- Joins a horizontal ball block to the plate that carries a vertical slide.
- Datum: centre of the block's mounting face. Across is along its travel.
- Block: body 43.4 mm across, 32 mm high; four M3 threads, 4 mm deep, on 25 x 25 mm. It must sit true to the dowels.
- Mating plate: flat joint face; M4 screws at ±21 across and ±13 up, entering this piece by 6 mm; two 4 mm dowels at ±21 on the centre line, 6 mm into each plate.
- The mating plate's own block has the same 25 x 25 mm screws, with heads 3 mm high, also sunk from the joint face.
- Room: fixed cams 21 mm above centre; stop parts 32 mm to either side at the ends of travel.
- Moment in the joint plane: 9.8 Nm, reversing. 300 a year.

The joint must stay square under a reversing 9.8 Nm. Dowels 42 mm apart take 9.8 / 0.042 = 233 N each, or about 10 MPa over 4 x 6 mm. They are pressed into 3.98 mm holes here.

The plate is 52 x 38 mm, inside the cams and stops, and 6.5 mm thick at the block. That gives the dowels their 6 mm and keeps screw tips off the block. The M3 heads sink 4 mm into the joint face, which leaves 2.5 mm under them and nothing proud to meet the other plate's screws. With so little under the heads I choose steel, 42CrMo4.

Screws alone would let the block sit askew. One shoulder, 3.5 mm high and 16 mm above centre, is its reference edge; the other side is open, so the block can be pushed against it. Shoulder and dowel holes are milled in one setting, which makes the block true to the dowels. The M4 holes are tapped through.

CAD program (CadQuery, mm):

```python
"""Rear plate. X is across and Y up from the block's centre; Z = 0 is the joint face, and the block's mounting face lies at Z = -6.5."""

import cadquery as cq

CLEARANCE = {2: 2.2, 3: 3.4, 4: 4.5, 5: 5.5, 6: 6.6}
COUNTERBORE = {2: 4.2, 3: 6.2, 4: 8, 5: 9.5, 6: 11.5}
DOWEL_TIGHT = 3.98
LEAD_IN = 0.4
BLOCK_W = 32
BLOCK_HOLES = 25
BLOCK_SINK = 4
PLATE_W, PLATE_H, PLATE_T, PLATE_R, PLATE_HOLES = 52, 38, 6.5, 2, (42, 26)
SHOULDER_H = 3.5
HANDS = (-1, 1)


def corners(width, height):
    return [(i * width / 2, j * height / 2) for i, j in ((-1, -1), (1, -1), (1, 1), (-1, 1))]


BLOCK_SCREWS = corners(BLOCK_HOLES, BLOCK_HOLES)
PLATE_SCREWS = corners(*PLATE_HOLES)
PLATE_DOWELS = [(h * PLATE_HOLES[0] / 2, 0) for h in HANDS]


def block_seat(far):
    """A block's seat, from its reference edge, which has a lead-in, down to the far side, which is open here: X up, Y out of the joint face."""
    floor, rim, edge = -PLATE_T, -PLATE_T - SHOULDER_H, BLOCK_W / 2
    return (
        cq.Workplane("YZ")
        .polyline([(edge + LEAD_IN, rim), (edge, rim + LEAD_IN), (edge, floor), (-far, floor), (-far, rim + LEAD_IN), (-far - LEAD_IN, rim)])
        .close()
    )


seat = block_seat(PLATE_H / 2).extrude(PLATE_W, both=True)
joint_hole = 4
dowel_hole = DOWEL_TIGHT

result = (
    cq.Workplane("XY")
    .rect(PLATE_W, PLATE_H)
    .extrude(-PLATE_T - SHOULDER_H)
    .edges("|Z")
    .fillet(PLATE_R)
    .cut(seat)
    .faces(">Z")
    .workplane(origin=(0, 0, 0))
    .pushPoints(BLOCK_SCREWS)
    .cboreHole(CLEARANCE[3], COUNTERBORE[3], BLOCK_SINK)
    .pushPoints(PLATE_SCREWS)
    .hole(joint_hole)
    .pushPoints(PLATE_DOWELS)
    .cskHole(dowel_hole, dowel_hole + 2 * LEAD_IN, 90)
)
```
